The pilot of a racing quadcopter sees through a small camera in the nose, and sets its tilt by hand before a race. A mount must hold it.

Heights from the plate that the mount stands on:
- Camera: 26 x 26 mm case, its corners rounded to 3 mm as seen from the front, 12 g, with an M2 thread in the middle of each side. This cross axis lies at 15.4 mm. About it, the case's lower corners sweep a radius of 13.4 mm.
- Range: level to 45° up. The pivot screws also clamp the tilt.
- Plate: 1.5 mm thick, with 2.2 mm holes 9 mm either side of the centreline, below the axis.
- A roof is 35 mm above the plate.
- At 8 g the camera pulls with 0.94 N.
- Crashes, damp, vibration. 2,000 a year.

A U of sheet metal gives both pivots and the foot in one piece. I laser cut it from 1.52 mm 5052-H32 aluminium, which takes a 1.6 mm inside bend without cracking, and anodise it black.

The legs stand 26 mm apart inside, so the camera fits between them and its side screws draw them in to clamp the tilt. They are 10 mm wide with round tops and end at 26.5 mm, well below the roof. If one leg took the whole side load, 0.94 x 15.4 = 14.5 N mm would give under 4 MPa.

Below the pivot, the floor's top face leaves 15.4 - 1.52 = 13.9 mm for a case that sweeps 13.4 mm. The case's 3 mm corners also clear the 1.6 mm bends. No screw head may stand up there, so the two M2 holes are countersunk. Their edges lie only 13 - 1.6 - 9 - 1.1 = 1.3 mm from where the bends begin, and bending would pull them out of round, so these two are not laser cut but drilled and countersunk after bending. The pivot holes are 2.2 mm. Each leg has a spare hole 7 mm above and another 7 mm below, which this camera doesn't use.

The part in build123d (millimetres):

```python
"""Camera bracket. Stands on z = 0, under the pivot."""

import math
from build123d import *

SIDES = (1, -1)
M2_HOLE = 2.2
FOOT_H = 10
BASE_Z = FOOT_H
CAMERA_Z = 25.4
CAMERA_W = 26
BRACKET_T, BRACKET_W, BRACKET_R, BRACKET_TOP = 1.52, 10, 1.6, 36.5
BRACKET_HOLE_PITCH = 7
BRACKET_SCREW_X = 9
BRACKET_SINK_D = 4.2


def pair(at):
    return [(side * at[0], at[1]) for side in SIDES]


def both_sides(half):
    """The corners of an outline that is symmetric about the y axis."""
    return half + [(-x, *rest) for x, *rest in reversed(half) if x]


def corner_arc(before, corner, after):
    """Start, middle and end of the arc that rounds a corner (x, y, radius)."""
    tip, radius = Vector(corner[:2]), corner[2]
    back, on = ((Vector(other[:2]) - tip).normalized() for other in (before, after))
    if not radius:
        return tip, tip, tip
    half = math.radians(back.get_angle(on)) / 2
    reach = radius / math.tan(half)
    return tip + back * reach, tip + (back + on).normalized() * (radius / math.sin(half) - radius), tip + on * reach


def rounded(corners):
    """A polygon with its own radius at each corner."""
    arcs = [corner_arc(*three) for three in zip(corners[-1:] + corners, corners, corners[1:] + corners[:1])]
    with BuildSketch() as outline:
        with BuildLine():
            for (start, middle, end), (following, _, _) in zip(arcs, arcs[1:] + arcs[:1]):
                if start != end:
                    ThreePointArc(start, middle, end)
                Line(end, following)
        make_face()
    return outline.sketch


pivot, top = CAMERA_Z - BASE_Z, BRACKET_TOP - BASE_Z
inner, outer = CAMERA_W / 2, CAMERA_W / 2 + BRACKET_T
channel = rounded(both_sides([(outer, 0, BRACKET_R + BRACKET_T), (outer, top, 0), (inner, top, 0), (inner, BRACKET_T, BRACKET_R)]))
with BuildPart() as bracket:
    with BuildSketch(Plane.XZ):
        add(channel)
    extrude(amount=BRACKET_W / 2, both=True)
    with BuildSketch(Plane.YZ):
        SlotOverall(2 * top, BRACKET_W, rotation=90)
        with Locations((0, pivot)), GridLocations(0, BRACKET_HOLE_PITCH, 1, 3):
            Circle(M2_HOLE / 2, mode=Mode.SUBTRACT)
    extrude(amount=outer, both=True, mode=Mode.INTERSECT)
    with Locations((0, 0, BRACKET_T)), Locations(*pair((BRACKET_SCREW_X, 0))):
        CounterSinkHole(M2_HOLE / 2, BRACKET_SINK_D / 2, counter_sink_angle=90)

result = bracket.part
```
